The last compound gear before the output of a sub-micro servo turns on a 1.0 mm steel pin and passes 43 mN m at stall, in short duty. From its lower face up, it is driven 2.5:1 by an acetal pinion (10 teeth, module 0.25, shift 0.1) that reaches to 2.11 mm, and drives the output wheel 2.22:1 (20 teeth, module 0.3, shift -0.25, 6.42 mm across, from 2.15 to 5.9 mm); both stand on one axis 4.3 mm away, with 25 degrees pressure angle. Thrust faces wait at -0.04 and 5.94 mm, the housing allows 6.8 mm across for the lower part and 3.6 for the upper, and 300,000 are made a year.

The output mesh sets this gear. Its pinion has 9 teeth and a working radius of 4.3 x 9/29 = 1.33 mm, so 43 mN m makes 32 N before losses. I therefore use the whole height of the output wheel, 3.75 mm of face, which keeps the roots just under 80 MPa. Acetal bears about 95 in bending, but not for endless cycles, so short duty matters.

The wheel below has 25 teeth of module 0.25, is 6.53 mm across and 1.95 thick, and stops 0.2 mm under the output wheel. The pinion runs on from there to 5.9 mm.

Between the pinion's 2.10 mm root circle and the bore 0.54 mm of rim is left. The gear is injection moulded with a small pilot, then reamed to 1.02 mm, because play here tilts the most heavily loaded teeth. The gates lie in three wells, 0.25 mm deep, under the wheel.

The model, in CadQuery:

```python
"""Gear 4."""

from math import acos, cos, pi, radians, sin, tan
import cadquery as cq

BORE_LEAD_IN = 0.1
MOTOR_Z = 12.0
PRESSURE_ANGLE = 25
ROOT_BLEND, BACKLASH = 0.3, 0.06  # in modules; each tooth is thinned by the last
# teeth: count, module, shift, addendum, dedendum
WHEEL_4 = (25, 0.25, -0.4, 0.95, 1.2)
PINION_4 = (9, 0.3, 0.1, 0.95, 1.1)
FACE_1, FACE_2, FACE_3, FACE_4, OUTPUT_FACE = 0.6, 0.8, 0.95, 1.95, 3.75
WHEEL_GAP = 0.2  # end play brings two wheels 0.12 closer at most, and their bores let the rims tilt by 0.07
BORE_PLAY = 0.02
GEAR_2_Z = MOTOR_Z + WHEEL_GAP
GEAR_3_Z = GEAR_2_Z + FACE_2 + WHEEL_GAP
WHEEL_1_Z = GEAR_3_Z + FACE_3 + WHEEL_GAP
GEAR_4_Z = WHEEL_1_Z + FACE_1 + WHEEL_GAP
OUTPUT_Z = GEAR_4_Z + FACE_4 + WHEEL_GAP
OUTPUT_TOP_Z = OUTPUT_Z + OUTPUT_FACE
GATE_ANGLES, GATE_R, GATE_WELL_D, GATE_WELL_DEPTH = (0, 120, 240), 1.8, 0.9, 0.25
PIN_A_D = 1.0


def polar(r, angle):
    return r * cos(angle), r * sin(angle)


def toothed(teeth, z):
    """Involute spur outline, with a tooth on +X."""
    count, module, shift, addendum, dedendum = teeth
    alpha = radians(PRESSURE_ANGLE)
    base_r = module * count / 2 * cos(alpha)
    tip_r = module * (count + 2 * (addendum + shift)) / 2
    root_r = tip_r - (addendum + dedendum) * module
    foot_r = max(base_r, root_r + ROOT_BLEND * module)
    mid_r = foot_r + 0.4 * (tip_r - foot_r)

    def half_tooth(r):
        roll = acos(base_r / r)
        return (pi / 2 + 2 * shift * tan(alpha) - BACKLASH) / count + tan(alpha) - alpha - tan(roll) + roll

    foot, mid, tip = half_tooth(foot_r), half_tooth(mid_r), half_tooth(tip_r)
    pitch = 2 * pi / count
    outline = cq.Workplane("XY", origin=(0, 0, z)).moveTo(*polar(foot_r, -foot))
    for k in range(count):
        a = k * pitch
        outline = (
            outline
            .threePointArc(polar(mid_r, a - mid), polar(tip_r, a - tip))
            .threePointArc(polar(tip_r, a), polar(tip_r, a + tip))
            .threePointArc(polar(mid_r, a + mid), polar(foot_r, a + foot))
            .threePointArc(polar(root_r, a + pitch / 2), polar(foot_r, a + pitch - foot))
        )
    return outline.close()


def gate_wells(z):
    return (
        cq.Workplane("XY", origin=(0, 0, z))
        .polarArray(GATE_R, 0, 360, len(GATE_ANGLES))
        .circle(GATE_WELL_D / 2)
    )


def running_bore(shaft_d, height, play=BORE_PLAY):
    """A gear's bore, with a lead-in at its lower end."""
    r = (shaft_d + play) / 2
    return (
        cq.Workplane("XZ")
        .polyline([(0, 0), (r + BORE_LEAD_IN, 0), (r, BORE_LEAD_IN), (r, height), (0, height)])
        .close()
        .revolve(360, (0, 0, 0), (0, 1, 0))
    )


height = OUTPUT_TOP_Z - GEAR_4_Z
result = (
    toothed(WHEEL_4, 0).extrude(FACE_4)
    .union(toothed(PINION_4, FACE_4).extrude(height - FACE_4))
    .cut(gate_wells(0).extrude(GATE_WELL_DEPTH))
    .cut(running_bore(PIN_A_D, height))
)
```
